The plate chamber of our microplate reader is a sheet-metal hood on a flat deck. It is held at 37 °C in a room of 15 to 30 °C, and weak light is measured inside it in ordinary room light. I need a cover for each of the hood's two long outer sides, to keep heat in and light out.

Heights are from the deck's top. Each side is flat and runs from 0.2 mm, which leaves a slit all along, to the hood's top at 65.5 mm, where its edge is rounded by 3 mm. The chamber inside is 362 mm long between its end walls, and the hood runs 8 mm further over each of them. A separate cover will lie over the top. Near one end of the front side, a screw tower stands 6.2 mm off the hood. The hood lifts off for service, and its covers go with it. We need 3,000 a year.

Heat and light both pass through the 0.2 mm slit, so the cover has to touch the deck, and it has to give as it does. That calls for foam. It is self-adhesive and sticks to the hood alone, so it lifts off with it.

The piece is a plain rectangle, 362 x 66 mm, cut from sheet on a steel-rule die. It has no left or right, so one die serves both sides. Its top edge is level with the hood's top, where the upper cover can lie across it. Its lower edge is drawn 0.5 mm below the deck's surface: the foam is squeezed by that much and shuts the slit.

It is 5 mm thick, which leaves 1.2 mm to the screw tower. With foam of about 0.04 W/mK and 22 °C across it, each side loses at most 0.04 x 0.362 x 0.066 x 22 / 0.005 = 4.2 W.

The part in CadQuery (millimetres):

```python
"""Jacket side, lying flat: x runs along the hood, y is the height from the deck's top, z the thickness."""

import cadquery as cq

SHEET = 1.52
PLATE_T = 8
CHAMBER_H = 64
END_X = 35
DOORWAY_X = 405
JACKET_T = 5

result = (
    cq.Workplane("XY", origin=(END_X + PLATE_T, -0.5, 0))
    .box(DOORWAY_X - END_X - PLATE_T, CHAMBER_H + SHEET + 0.5, JACKET_T, centered=False)
)
```
